Between a mower engine and its blade, this part passes on 7.5 N m at 3,100 rpm, with shocks when the blade hits something. With the blade's upper face as datum, the 25 mm crankshaft ends 3.3 mm above it, with a 4.76 mm keyway and a 3/8-24 thread in its end, and the engine's boss begins 35.5 mm up; the blade is 57 mm wide and 3.5 mm thick, with a 10 mm centre hole and two 8.3 mm holes 32 mm each side of it. A screw from below clamps the blade up against the shaft. Wet grass reaches it, and 200,000 a year are needed.

Key, bore, flange and drive pins all lie along one axis, which suits pressing and sintering: the part comes out of the die with its key already in the bore, and no loose key has to be fitted. I use sintered steel, blackened.

The hub is 38 mm across and 30 mm high, 5.5 mm short of the engine's boss. The bore is 25.1 mm, with a floor 3.3 mm thick on which the shaft's end bears. The screw passes through a 10 mm hole in that floor and so clamps blade, floor and shaft in one stack.

Two 8 mm pins drive the blade. At 7.5 N m each takes 7.5 / 0.064 = 117 N, about 2 MPa in shear, which leaves a wide margin for shocks. They are 3.2 mm long, 0.3 mm less than the blade's thickness, so they never hold the clamp open.

The flange is 7 mm thick, about 89 × 48 mm, and narrows toward the pins. A 1.5 mm fillet joins it to the hub.

CAD program (FreeCAD, mm):

```python
"""Blade adapter."""

import FreeCAD as App
import Part
from FreeCAD import Vector

mount_z = 156
cut_height = 57
blade_sheet = 3.5
blade_rise = 12
shaft_d, shaft_l, key_w, pin_x, pin_d, adapter_h, adapter_flange = 25, 80.2, 4.76, 32, 8, 30, 7
blade_hole = 10
blade_z = cut_height + blade_rise
adapter_z, shaft_end = blade_z + blade_sheet, mount_z - shaft_l

# it fits a 25 mm engine shaft with a 3/16 in keyway
outline = Part.makePolygon(
    [Vector(-62, 0, 0), Vector(0, -26, 0), Vector(62, 0, 0), Vector(0, 26, 0), Vector(-62, 0, 0)]
)
adapter = Part.Face(outline).extrude(Vector(0, 0, adapter_flange))
adapter = adapter.makeFillet(11, [e for e in adapter.Edges if abs(e.CenterOfMass.x) > 61])
adapter = adapter.makeFillet(24, [e for e in adapter.Edges if abs(e.CenterOfMass.y) > 25])
adapter = adapter.fuse(Part.makeCylinder(19, adapter_h)).removeSplitter()
boss_foot = [
    e
    for e in adapter.Edges
    if isinstance(e.Curve, Part.Circle)
    and abs(e.Curve.Radius - 19) < 0.1
    and abs(e.Curve.Center.z - adapter_flange) < 0.1
]
adapter = adapter.makeFillet(1.5, boss_foot)

# drive pins
pins = [
    Part.makeCylinder(pin_d / 2, blade_sheet - 0.3, Vector(x, 0, 0.3 - blade_sheet))
    for x in (-pin_x, pin_x)
]
adapter = adapter.multiFuse(pins).removeSplitter()
adapter = adapter.cut(Part.makeCylinder(blade_hole / 2, adapter_h + 2, Vector(0, 0, -1)))

# bore with its key; the shaft's end bears on its floor
bore_floor = shaft_end - adapter_z
key = Part.makeBox(
    key_w - 0.1,
    4.6,
    adapter_h,
    Vector(-(key_w - 0.1) / 2, shaft_d / 2 - 4.6 / 2, bore_floor),
)
bore = Part.makeCylinder(shaft_d / 2 + 0.05, adapter_h, Vector(0, 0, bore_floor)).cut(key)

result = adapter.cut(bore).removeSplitter()
Part.show(result)
```
